Main structure of a 0.9 kg four-rotor camera drone. Datum: craft centre at ground level, x forward, z up, mm.

- Motors at (±95.5, ±121.5), z 33: four M3 on a 19 circle, 9 opening, 18 N upward each; three 2.3 leads from each run hidden to the boards.
- Boards: M3 on a 30.5 square about x 20, nuts at z 25; a 12.5 capacitor hangs to z 10.6.
- Power board: M2 at (-20.2, ±16.3) and (-38.5, 0), z 36.9; its two battery sockets, 15.5 wide, face out through notches in the cover's sides at x -31.5, their undersides at z 38.5.
- At z 44: camera mount, M2 at (56, ±7); video transmitter, M2 on a 20 square about x -56.
- Cover: M3 at (±74.5, ±16.8), resting on z 33; its 7 bosses round these screws reach down to z 31.5.
- Radio receiver: taped down at (-75.5, 0), z 29.5; a thin lead runs to its dipole antenna, 2.4 thick and 63 long, which lies along y at x -70, z 17.
- Two battery packs, 31 wide, centred on y ±42.5, z 1.5 to 22, each in a 22 x 1.5 strap that pulls it up against a foam pad, squeezed to 5.
- Flat-ground landings must spare the packs.
- 300 a year, no moulds.

With no moulds allowed and leads to hide, I print the whole structure in PA12 powder, lying flat.

The arms need stiffness more than strength. Each is a 25.4 x 6 mm strip under a hollow half-round 10.5 mm high with 3 mm walls; the hollow reaches 3.5 mm into the strip and leaves a 2.5 mm floor. Over its 104 mm it bends about 0.8 mm at 18 N; the bare strip would bend 8.8. The hollow carries the leads, and a funnel narrows it into the root without a ledge that would catch them. Struts 9 mm wide join front and rear motors.

A raised arc on each arm shows which way its propeller turns. Its head is two barbs 4 mm long, turned back from the tip at 40 degrees on either side. A single barb that ran on from the arc's end, only 10 degrees off its line, would look like more of the arc and leave the direction open; a propeller of the wrong hand pushes down.

The belly is a closed box against twisting. It reaches z 0, level with the straps and 1.5 mm below the packs, so it takes most of a landing. An 18 mm well takes the capacitor. Holes of 7 mm in the floor let the powder out, and four of them also admit the board screws.

Brackets at deck level reach 54 mm from the centre line. Each strap passes through a 31 x 4 mm slot beside the belly and round the bracket's outer edge; a second slot lies further out.

The model, in FreeCAD:

```python
"""Frame."""

import math
import FreeCAD as App
import Part
from FreeCAD import Vector

MOTOR_X, MOTOR_Y = 95.5, 121.5
DECK_LOW, DECK_TOP, DECK_ROUND, UNDER_ROUND = 27, 33, 1.2, 2.4
ARM_SWEEP = 19
ROTORS = {  # signs of x and y, hand (1 turns anticlockwise from above), angle of one blade
    "rear right": (-1, -1, -1, 48), "front right": (1, -1, 1, 9.5), "rear left": (-1, 1, 1, -40.5), "front left": (1, 1, -1, -9)}
CORNERS = [(sx, sy) for sx, sy, _, _ in ROTORS.values()]
SIDES = (-1, 1)
GAP = 0.3  # between printed pieces
CLEAR_M3 = 3.4
INSERT_M2 = 3
INSERT_L = 4
DECK_HALF = 22.8
DECK_NOSE = [(73.5, 26.4), (81, 17.8), (82.5, 12)]
DECK_TAIL = [(-73.5, 27.3), (-85.5, 12.5)]
ARM_HALF, ARM_OFFSET, SEAT_R = 12.7, 0.8, 15  # the arms lie a little nearer the middle than their motors
FAIRING_HALF, FAIRING_H, FAIRING_END, FAIRING_ROOT = 11.3, 10.5, 17.3, 19.8
ARM_WALL, ARM_FLOOR, CHANNEL_END, FUNNEL = 3, 2.5, 24, (76, 94)  # the arm is hollow for the motor leads, and narrows to its root without a ledge
ARROW_AT, ARROW_L, ARROW_BOW, ARROW_W, ARROW_H = 63, 15, 4.8, 1.2, 0.7  # shows which way the propeller turns
BARB_L, BARB_TURN = 4, 40  # the arrow's head: two barbs, turned back from the arc's line at its tip
SEAM_W, SEAM_H = 1, 0.3  # along the fairing's crest
STRUT_Y, STRUT_W = 122.7, 9
SPINE_END, SPINE_FOOT, SPINE_CREST, SPINE_H = 18.5, 6.4, 2.4, 2.4  # the ridge on each strut ends short of the motors
WING_L, WING_Y, WING_R, WEB_R = 44, 54, 8, 9
SLOT_L, SLOT_W, SLOT_YS = 31, 4, (25, 48)
TUB_X, TUB_HALF, TUB_LOW, TUB_FLOOR, BAY_X, BAY_HALF, BAY_FLOOR = 68, 22.6, 0, 2, 51, 20.2, 25  # the belly is a closed box against twisting, and takes the landings
BULKHEAD_X, BULKHEAD_T, WELL_D = 20, 1.6, 18  # bulkheads in line with the brackets' necks; a well for the capacitor
POWDER_WAY, POWDER_XS, DRAIN_L, DRAIN_W, DRAIN_PITCH, DRAINS = 7, (-59.5, -35.5, 59.5), 12, 2, 3.6, 3  # the drains also let air up the well to the speed controller
ROOT_X, ROOT_IN, ROOT_WAY_W, ROOT_WAY_H, ROOT_WAY_AT = 70, 13, 9.5, 6.5, -3.5  # each arm's root is solid but for a way for its leads
SPAR_X, SPAR_TOP, SPAR_WALL, SPAR_CAP = 63, 44, 2.5, 4  # carries the arms' bending across the fuselage
END_BAY_HALF, TAIL_BAY_X = 10.2, -82
SHAFT_WAY, WASHER_BORE, WASHER_SINK, HEAD_BORE, HEAD_SINK = 9, 7.6, 1.5, 6.4, 1.8
LEAD_WAY, LEAD_WAY_Y, LEAD_WAY_Z = 5, 0, 37  # through the spars
COAX_WAY, COAX_WAY_AT = 4, (-78.5, 10.6)  # down from the receiver to its dipole
COVER_HALF = 22
COVER_SCREWS = [(sx * 74.5, sy * 16.8) for sx, sy in CORNERS]
BOSS_D = 7
PILOT_H = 1.5
FOOT_PCD = 19
FOOT_HOLES = [(sx * FOOT_PCD / 8 ** 0.5, sy * FOOT_PCD / 8 ** 0.5) for sx, sy in CORNERS]
XT_W = 15.5
XT_H = 8
XT_PLAY = 0.1
XT_X = -31.5
XT_Z = 42.5
STACK_X = 20
STACK_PITCH = 30.5
BOARD_T = 1.6
STACK_HOLES = [(sx * STACK_PITCH / 2, sy * STACK_PITCH / 2) for sx, sy in CORNERS]
NUT_M3_AF = 5.5
NUT_SINK = 1.6
POST_D = 9
POWER_SCREWS = [(11.3, -16.3), (11.3, 16.3), (-7, 0)]
POWER_TOP = XT_Z - XT_H / 2
POWER_Z = POWER_TOP - BOARD_T
VTX_X = -56
VTX_W = 26
VTX_PITCH = 20
VTX_AIR = 1.5
VTX_HOLES = [(sx * VTX_PITCH / 2, sy * VTX_PITCH / 2) for sx, sy in CORNERS]
DIPOLE_AT, DIPOLE_L, DIPOLE_D, DIPOLE_CLIPS, SADDLE = (-70, 0, 17), 63, 2.4, (-9, 9), 5  # lies across the belly's rear wall
MOUNT_SCREWS = [(56, -7), (56, 7)]


def sin(degrees):
    return math.sin(math.radians(degrees))


def cos(degrees):
    return math.cos(math.radians(degrees))


def block(length, width, low, high, x=0, y=0):
    """A box from low to high, centred in plan on x and y."""
    return Part.makeBox(length, width, high - low, Vector(x - length / 2, y - width / 2, low))


def rounded_block(length, width, low, high, radius, x=0):
    """A block with rounded upright edges."""
    box = block(length, width, low, high, x)
    return box.makeFillet(radius, [e for e in box.Edges if e.BoundBox.ZLength > 1])


def rod(radius, low, high, x, y):
    """An upright cylinder from low to high."""
    return Part.makeCylinder(radius, high - low, Vector(x, y, low))


def prism(points, low, high):
    """An upright prism on a polygon that is given in plan."""
    corners = [Vector(x, y, low) for x, y in points]
    return Part.Face(Part.makePolygon(corners + corners[:1])).extrude(Vector(0, 0, high - low))


def slot(p, q, width, normal=Vector(0, 0, 1)):
    """A face with round ends about p and q."""
    ahead = (q - p).normalize() * (width / 2)
    side = normal.cross(ahead)
    return Part.Face(Part.Wire([
        Part.LineSegment(p - side, q - side).toShape(),
        Part.Arc(q - side, q + ahead, q + side).toShape(),
        Part.LineSegment(q + side, p + side).toShape(),
        Part.Arc(p + side, p - ahead, p - side).toShape()]))


def outline(nose, tail):
    """Both sides of a plan that is given for the left side."""
    left = nose[::-1] + tail
    return left + [(x, -y) for x, y in left[::-1]]


def nearest(deck, x, y):
    """The upright edges of a deck that lie nearest to a point and to its three mirror images."""
    upright = [e for e in deck.Edges if e.BoundBox.ZLength > 1]
    return [min(upright, key=lambda e: math.hypot(e.CenterOfMass.x - sx * x, e.CenterOfMass.y - sy * y)) for sx, sy in CORNERS]


def arm_point(sx, sy, along, across=0):
    """A point in plan, measured along an arm from its motor, and across it away from the middle."""
    across -= ARM_OFFSET
    return (sx * (MOTOR_X - along * sin(ARM_SWEEP) + across * cos(ARM_SWEEP)), sy * (MOTOR_Y - along * cos(ARM_SWEEP) - across * sin(ARM_SWEEP)))


def arm_plane(sx, sy, along):
    """Square to an arm at deck level, facing the fuselage."""
    x_dir = Vector(sy * cos(ARM_SWEEP), -sx * sin(ARM_SWEEP), 0)
    z_dir = Vector(-sx * sin(ARM_SWEEP), -sy * cos(ARM_SWEEP), 0)
    return App.Placement(Vector(*arm_point(sx, sy, along), DECK_TOP), App.Rotation(x_dir, Vector(0, 0, 1), z_dir, "ZXY"))


def outboard(shape, sy, end):
    """What lies farther from the centre line than end."""
    return shape.common(block(4 * MOTOR_X, MOTOR_Y, 0, 2 * DECK_TOP, 0, sy * (end + MOTOR_Y / 2)))


def arm_body(sx, sy, grow, start, end, below=0):
    """The half-round fairing, grown or shrunk, from start (along the arm) to end (from the centre line)."""
    half = FAIRING_HALF + grow
    crown = Part.ArcOfEllipse(Part.Ellipse(Vector(0, 0, 0), half, FAIRING_H + grow), 0, math.pi).toShape()
    foot = [Vector(-half, 0, 0), Vector(half, 0, 0)]
    if below:
        foot[1:1] = [Vector(-half, -below, 0), Vector(half, -below, 0)]
    profile = Part.Face(Part.Wire([crown] + Part.makePolygon(foot).Edges))
    body = profile.extrude(Vector(0, 0, MOTOR_Y - start))
    return outboard(body.transformed(arm_plane(sx, sy, start).toMatrix()), sy, end)


def arm_arrow(sx, sy):
    low = DECK_TOP + FAIRING_H / 2
    up = Vector(0, 0, FAIRING_H)
    tip = ARROW_AT + ARROW_L / 2
    points = [Vector(*arm_point(sx, sy, along, across), low) for along, across in ((tip - ARROW_L, 0), (ARROW_AT, ARROW_BOW), (tip, 0))]
    bow = Part.Arc(*points).toShape()
    centre, radius = bow.Curve.Center, bow.Curve.Radius
    first, last = bow.tangentAt(bow.FirstParameter), bow.tangentAt(bow.LastParameter)
    a, b, c = [centre + (p - centre) * (1 + ARROW_W / 2 / radius) for p in points]
    d, e, f = [centre + (p - centre) * (1 - ARROW_W / 2 / radius) for p in points]
    shaft = Part.Face(Part.Wire([
        Part.Arc(a, b, c).toShape(),
        Part.Arc(c, points[2] + last * (ARROW_W / 2), f).toShape(),
        Part.Arc(f, e, d).toShape(),
        Part.Arc(d, points[0] - first * (ARROW_W / 2), a).toShape()]))
    barbs = []
    for turn in (-BARB_TURN, BARB_TURN):
        barb = App.Rotation(Vector(0, 0, 1), 180 + turn).multVec(last) * BARB_L
        middle = points[2] + barb * 0.45  # starts just ahead of the tip, so that no round ends coincide
        barbs.append(slot(middle - barb * 0.5, middle + barb * 0.5, ARROW_W).extrude(up))
    arrow = shaft.extrude(up).fuse(barbs).removeSplitter()
    return arrow.common(arm_body(sx, sy, ARROW_H, FAIRING_END, FAIRING_ROOT))


def arm_seam(sx, sy):
    crest = SEAM_W - 2 * SEAM_H / math.tan(math.radians(50))
    seam = prism([(-SEAM_W, FAIRING_H - SEAM_H), (SEAM_W, FAIRING_H - SEAM_H), (crest, FAIRING_H + SEAM_H), (-crest, FAIRING_H + SEAM_H)], 0, MOTOR_Y - FAIRING_END)
    return outboard(seam.transformed(arm_plane(sx, sy, FAIRING_END).toMatrix()), sy, FAIRING_ROOT)


def arm_channel(sx, sy):
    """The way for a motor's leads: the hollow of the fairing, which a funnel narrows to the way through the root."""
    below, wide = DECK_TOP - DECK_LOW - ARM_FLOOR, 2 * FAIRING_HALF
    root = (sx * sy * ROOT_WAY_AT, ROOT_WAY_W, ROOT_WAY_H)
    sections = []
    for along, (across, width, height) in ((0, (0, wide, wide)), (FUNNEL[0], (0, wide - ARM_WALL, FAIRING_H + below)), (FUNNEL[1], root), (MOTOR_Y, root)):
        left, right, top = across - width / 2, across + width / 2, height - below
        corners = [Vector(left, -wide, along), Vector(right, -wide, along), Vector(right, top, along), Vector(left, top, along)]
        sections.append(Part.makePolygon(corners + corners[:1]))
    funnel = Part.makeLoft(sections, True, True).transformed(arm_plane(sx, sy, 0).toMatrix())
    channel = arm_body(sx, sy, -ARM_WALL, FAIRING_END - 1, ROOT_IN).fuse(arm_body(sx, sy, -ARM_WALL, CHANNEL_END, ROOT_IN, below))
    return channel.removeSplitter().common(funnel)


def foot_holes(sx, sy):
    return [arm_point(sx, sy, along, ARM_OFFSET + across) for along, across in FOOT_HOLES]


def deck_plan():
    root = (MOTOR_Y - DECK_HALF) / cos(ARM_SWEEP)
    inner = arm_point(1, 1, root, -ARM_HALF)[0]
    fuselage = prism(outline([(inner + ARM_HALF, DECK_HALF), *DECK_NOSE], [(-inner - ARM_HALF, DECK_HALF), *DECK_TAIL]), DECK_LOW, DECK_TOP)
    limbs = [block(WING_L, 2 * WING_Y, DECK_LOW, DECK_TOP)]
    for sx, sy in CORNERS:
        ends = [(0, -ARM_HALF), (0, ARM_HALF), (root + ARM_HALF, ARM_HALF), (root + ARM_HALF, -ARM_HALF)]
        limbs.append(prism([arm_point(sx, sy, along, across) for along, across in ends], DECK_LOW, DECK_TOP))
    for side in SIDES:
        limbs.append(block(2 * MOTOR_X, STRUT_W, DECK_LOW, DECK_TOP, 0, side * STRUT_Y))
    deck = fuselage.fuse(limbs).removeSplitter()
    deck = deck.makeFillet(WING_R, nearest(deck, WING_L / 2, WING_Y))
    deck = deck.makeFillet(WEB_R, nearest(deck, WING_L / 2, DECK_HALF) + nearest(deck, inner, DECK_HALF) + nearest(deck, MOTOR_X - ARM_HALF, STRUT_Y - STRUT_W / 2))
    deck = deck.makeFillet(WEB_R / 2, nearest(deck, *DECK_NOSE[0]))
    deck = deck.fuse([rod(SEAT_R, DECK_LOW, DECK_TOP, sx * MOTOR_X, sy * MOTOR_Y) for sx, sy in CORNERS]).removeSplitter()
    return deck.makeFillet(WEB_R, nearest(deck, MOTOR_X - SEAT_R, STRUT_Y + STRUT_W / 2) + nearest(deck, *arm_point(1, 1, 9, ARM_HALF)))


floor = DECK_LOW + ARM_FLOOR

# Deck: fuselage, arms, motor seats, struts and battery brackets
frame = deck_plan()
frame = frame.makeFillet(DECK_ROUND, [e for e in frame.Edges if e.CenterOfMass.z > DECK_TOP - 0.01])
frame = frame.makeFillet(UNDER_ROUND, [e for e in frame.Edges if e.CenterOfMass.z < DECK_LOW + 0.01])
reach = (SLOT_L - SLOT_W) / 2
frame = frame.cut([
    slot(Vector(-reach, side * y, DECK_LOW), Vector(reach, side * y, DECK_LOW), SLOT_W).extrude(Vector(0, 0, DECK_TOP - DECK_LOW))
    for side in SIDES for y in SLOT_YS])
spines = []
for side in SIDES:
    corners = [
        Vector(SPINE_END - MOTOR_X, side * STRUT_Y + y, DECK_TOP + z)
        for y, z in ((-SPINE_FOOT / 2, 0), (SPINE_FOOT / 2, 0), (SPINE_CREST / 2, SPINE_H), (-SPINE_CREST / 2, SPINE_H))]
    spine = Part.Face(Part.makePolygon(corners + corners[:1])).extrude(Vector(2 * (MOTOR_X - SPINE_END), 0, 0))
    crest = [e for e in spine.Edges if e.BoundBox.XLength > 1 and e.CenterOfMass.z > DECK_TOP + SPINE_H - 0.01]
    spines.append(spine.makeFillet(SPINE_CREST / 2, crest))
frame = frame.fuse(spines).removeSplitter()

# Belly box with its bulkheads and the capacitor's well; the equipment bays lie on top of it
tub = rounded_block(2 * TUB_X, 2 * TUB_HALF, TUB_LOW, DECK_LOW + UNDER_ROUND + 1, 4)
tub = tub.makeFillet(TUB_FLOOR, [e for e in tub.Edges if e.CenterOfMass.z < TUB_LOW + 0.01])
frame = frame.fuse(tub).removeSplitter()
frame = frame.cut(rounded_block(2 * BAY_X, 2 * BAY_HALF, BAY_FLOOR, BAY_FLOOR + DECK_TOP, 2))
cells = rounded_block(2 * BAY_X, 2 * BAY_HALF, TUB_LOW + TUB_FLOOR, BAY_FLOOR - TUB_FLOOR, 2)
cells = cells.cut([
    block(BULKHEAD_T, 2 * TUB_HALF, TUB_LOW, BAY_FLOOR, -BULKHEAD_X),
    block(BULKHEAD_T, 2 * TUB_HALF, TUB_LOW, BAY_FLOOR, BULKHEAD_X),
    rod(WELL_D / 2 + BULKHEAD_T, TUB_LOW, BAY_FLOOR, STACK_X, 0)])
frame = frame.cut(cells)
frame = frame.cut(rod(WELL_D / 2, TUB_LOW + TUB_FLOOR, BAY_FLOOR, STACK_X, 0))
frame = frame.cut([
    rounded_block(TUB_X - BAY_X - 2 * TUB_FLOOR, 2 * BAY_HALF, TUB_LOW + TUB_FLOOR, DECK_LOW, 2, sx * (BAY_X + TUB_X) / 2)
    for sx in SIDES])
ways = [(x, side * ROOT_IN) for x in POWDER_XS for side in SIDES] + [(STACK_X + x, y) for x, y in STACK_HOLES]  # the stack's screws go in by four of these
drains = []
for i in range(DRAINS):
    x, reach = STACK_X + (i - (DRAINS - 1) / 2) * DRAIN_PITCH, (DRAIN_L - DRAIN_W) / 2
    drains.append(slot(Vector(x, -reach, TUB_LOW), Vector(x, reach, TUB_LOW), DRAIN_W).extrude(Vector(0, 0, TUB_FLOOR)))
frame = frame.cut([rod(POWDER_WAY / 2, TUB_LOW, TUB_LOW + TUB_FLOOR, x, y) for x, y in ways] + drains)
frame = frame.cut([
    block(2 * (SPAR_X - SPAR_WALL), 2 * BAY_HALF, floor, floor + DECK_TOP),
    block(MOTOR_X - SPAR_X, 2 * END_BAY_HALF, floor, floor + DECK_TOP, (MOTOR_X + SPAR_X) / 2),
    block(-TAIL_BAY_X - SPAR_X, 2 * END_BAY_HALF, floor, floor + DECK_TOP, (TAIL_BAY_X - SPAR_X) / 2)])

# Cross spars, with seats for the camera mount and the video transmitter
spars = []
for sx in SIDES:
    spars.append(block(SPAR_WALL, 2 * BAY_HALF, floor, SPAR_TOP, sx * (SPAR_X - SPAR_WALL / 2)))
    spars.append(block(SPAR_X - BAY_X, 2 * BAY_HALF, SPAR_TOP - SPAR_CAP, SPAR_TOP, sx * (SPAR_X + BAY_X) / 2))
for sx, sy in CORNERS:
    spars.append(block(ROOT_X - BAY_X, BAY_HALF - ROOT_IN, floor, SPAR_TOP, sx * (ROOT_X + BAY_X) / 2, sy * (ROOT_IN + BAY_HALF) / 2))
frame = frame.fuse(spars).removeSplitter()
lead_way = slot(
    Vector(-SPAR_X, LEAD_WAY_Y - LEAD_WAY / 2, LEAD_WAY_Z), Vector(-SPAR_X, LEAD_WAY_Y + LEAD_WAY / 2, LEAD_WAY_Z),
    LEAD_WAY, Vector(1, 0, 0)).extrude(Vector(2 * SPAR_X, 0, 0))
frame = frame.cut([block(VTX_W, VTX_W + 2 * GAP, SPAR_TOP - VTX_AIR, SPAR_TOP, VTX_X), lead_way])
insert_low = SPAR_TOP - INSERT_L - 1
seats = []
for side in SIDES:
    y = side * VTX_PITCH / 2
    seat = slot(Vector(VTX_X - VTX_PITCH / 2, y, insert_low), Vector(VTX_X + VTX_PITCH / 2, y, insert_low), 2 * INSERT_M2 + 2 * GAP)
    seats.append(seat.extrude(Vector(0, 0, INSERT_L + 1 - VTX_AIR)))
frame = frame.fuse(seats).removeSplitter()
inserts = MOUNT_SCREWS + [(VTX_X + x, y) for x, y in VTX_HOLES]
frame = frame.fuse([rod(INSERT_M2, insert_low, SPAR_TOP, x, y) for x, y in inserts]).removeSplitter()
frame = frame.cut([rod(INSERT_M2 / 2, insert_low, SPAR_TOP, x, y) for x, y in inserts])

# Arm fairings, lead channels and motor seats
fairings = [arm_body(sx, sy, 0, FAIRING_END, FAIRING_ROOT).fuse([arm_arrow(sx, sy), arm_seam(sx, sy)]) for sx, sy in CORNERS]
frame = frame.fuse(fairings).removeSplitter()
frame = frame.cut([arm_channel(sx, sy) for sx, sy in CORNERS])
frame = frame.cut(block(2 * (SPAR_X - SPAR_WALL), 2 * (BAY_HALF - SPAR_WALL), floor, floor + ROOT_WAY_H))
holes = []
for sx, sy in CORNERS:
    holes.append(rod(SHAFT_WAY / 2, DECK_LOW, DECK_TOP, sx * MOTOR_X, sy * MOTOR_Y))
    for x, y in foot_holes(sx, sy):
        holes.append(rod(CLEAR_M3 / 2, DECK_LOW, DECK_TOP, x, y))
        holes.append(rod(WASHER_BORE / 2, DECK_LOW, DECK_LOW + WASHER_SINK, x, y))
frame = frame.cut(holes)

# Posts for the power board, and sills that close the cover's notches under its sockets
posts = []
for x, y in POWER_SCREWS:
    if y:
        left, right, wall = XT_X + x - INSERT_M2, XT_X + x + INSERT_M2, math.copysign(BAY_HALF, y)
        front = Part.Arc(Vector(left, y, BAY_FLOOR), Vector(XT_X + x, y - math.copysign(INSERT_M2, y), BAY_FLOOR), Vector(right, y, BAY_FLOOR)).toShape()
        back = Part.makePolygon([Vector(right, y, BAY_FLOOR), Vector(right, wall, BAY_FLOOR), Vector(left, wall, BAY_FLOOR), Vector(left, y, BAY_FLOOR)])
        posts.append(Part.Face(Part.Wire([front] + back.Edges)).extrude(Vector(0, 0, POWER_Z - BAY_FLOOR)))
    else:
        posts.append(rod(INSERT_M2, BAY_FLOOR, POWER_Z, XT_X + x, y))
sills = [block(XT_W, COVER_HALF - BAY_HALF, floor, POWER_TOP - GAP, XT_X, side * (COVER_HALF + BAY_HALF) / 2) for side in SIDES]
frame = frame.fuse(posts + sills).removeSplitter()
frame = frame.cut([rod(INSERT_M2 / 2, POWER_Z - INSERT_L - 1.5, POWER_Z, XT_X + x, y) for x, y in POWER_SCREWS])

# Saddles for the dipole, and the way for its lead
saddles = [
    Part.makeBox(
        -DIPOLE_AT[0] - TUB_X + DIPOLE_D / 2, SADDLE, SADDLE + 1,
        Vector(DIPOLE_AT[0] - DIPOLE_D / 4, y - SADDLE / 2, DIPOLE_AT[2] - (SADDLE + 1) / 2))
    for y in DIPOLE_CLIPS]
frame = frame.fuse(saddles).removeSplitter()
groove = slot(
    Vector(DIPOLE_AT[0] - DIPOLE_D, -DIPOLE_L / 2, DIPOLE_AT[2]), Vector(DIPOLE_AT[0], -DIPOLE_L / 2, DIPOLE_AT[2]),
    DIPOLE_D + 2 * XT_PLAY, Vector(0, -1, 0)).extrude(Vector(0, DIPOLE_L, 0))
frame = frame.cut([groove, rod(COAX_WAY / 2, DECK_LOW, DECK_TOP, *COAX_WAY_AT)])

# Pockets that hold the stack's nuts, and screw holes for the cover
frame = frame.fuse([rod(POST_D / 2, BAY_FLOOR, BAY_FLOOR + NUT_SINK, STACK_X + x, y) for x, y in STACK_HOLES]).removeSplitter()
frame = frame.cut([rod(CLEAR_M3 / 2, BAY_FLOOR - TUB_FLOOR, BAY_FLOOR + NUT_SINK, STACK_X + x, y) for x, y in STACK_HOLES])
nut_r = (NUT_M3_AF + GAP) / 2 / cos(30)
frame = frame.cut([
    prism([(STACK_X + x + nut_r * cos(60 * i), y + nut_r * sin(60 * i)) for i in range(6)], BAY_FLOOR, BAY_FLOOR + NUT_SINK)
    for x, y in STACK_HOLES])
holes = []
for x, y in COVER_SCREWS:
    holes.append(rod(BOSS_D / 2 + GAP, DECK_TOP - PILOT_H, DECK_TOP, x, y))
    holes.append(rod(CLEAR_M3 / 2, DECK_LOW, DECK_TOP, x, y))
    holes.append(rod(HEAD_BORE / 2, DECK_LOW, DECK_LOW + HEAD_SINK, x, y))
frame = frame.cut(holes)

result = frame.removeSplitter()
Part.show(result)
```
